Round the exciter armature of a generator, 190 mm in diameter, 60 mm long and with 24 slots, stands the magnetic core of an eight-pole field, with a radial air gap of 0.7 mm at 1500 rpm. This core sits in a bore of 284 mm, 60 mm deep, in a cast-iron end shield, which has to centre it and hold it against an estimated 9 N m. Each pole carries a coil of 224 turns of 0.9 mm wire, wound in place, 13 mm thick on each side of the pole and 17.4 mm high, and insulated from the core for windings of class H; production is 300 a year.

The armature's 24 slots pass each pole 24 x 25 = 600 times a second and make its flux ripple. Solid iron would heat up from that, so the core is a 60 mm stack of 0.65 mm electrical steel, welded along its back.

The poles are 36 mm wide and the yoke is 18 mm thick, half as much, because each pole's flux splits two ways. Shoes 54 mm wide cover 73% of the pole pitch and keep the coils in. They leave about 20 mm between their tips, through which the wire is wound.

From shoe to yoke a pole is 22 mm long. At the corners of a flat coil 63 mm wide, the round yoke leaves only 18 mm, which is the coil's 17.4 mm and two coats of 0.3 mm epoxy.

The bore is 191.4 mm. The outside is ground after welding to 284.09 mm, for a press fit of 0.09 mm that centres the core.

The model, in FreeCAD:

```python
"""Exciter field core."""

import FreeCAD as App
import Part
from FreeCAD import Vector

EXCITER_OD, EXCITER_PRESS, EXCITER_D, EXCITER_GAP, EXCITER_ZS = 284, 0.09, 190, 0.7, (530, 590)
EXCITER_POLES = 8
EXCITER_POLE_W = 36
EXCITER_SHOE_W = 54
EXCITER_YOKE = 18
EXCITER_L = EXCITER_ZS[1] - EXCITER_ZS[0]
EXCITER_COIL_RS = (102, 120)

bore = EXCITER_D / 2 + EXCITER_GAP
yoke = Part.makeCylinder((EXCITER_OD + EXCITER_PRESS) / 2, EXCITER_L).cut(
    Part.makeCylinder(EXCITER_OD / 2 - EXCITER_YOKE, EXCITER_L)
)

pole = Part.makeBox(
    EXCITER_OD / 2 - EXCITER_COIL_RS[0] - 5, EXCITER_POLE_W, EXCITER_L,
    Vector(EXCITER_COIL_RS[0], -EXCITER_POLE_W / 2, 0),
)
shoe = Part.makeBox(
    12, EXCITER_SHOE_W, EXCITER_L,
    Vector(EXCITER_COIL_RS[0] - 12, -EXCITER_SHOE_W / 2, 0),
)
poles = []
for i in range(EXCITER_POLES):
    angle = i * 360 / EXCITER_POLES
    for part in (pole, shoe):
        poles.append(part.rotated(Vector(0, 0, 0), Vector(0, 0, 1), angle))

# The seam of the bore lies in the gap between two shoes
bore_cylinder = Part.makeCylinder(bore, EXCITER_L)
bore_cylinder.rotate(Vector(0, 0, 0), Vector(0, 0, 1), 180 / EXCITER_POLES)

core = yoke.multiFuse(poles).cut(bore_cylinder).removeSplitter()

result = core
Part.show(result)
```
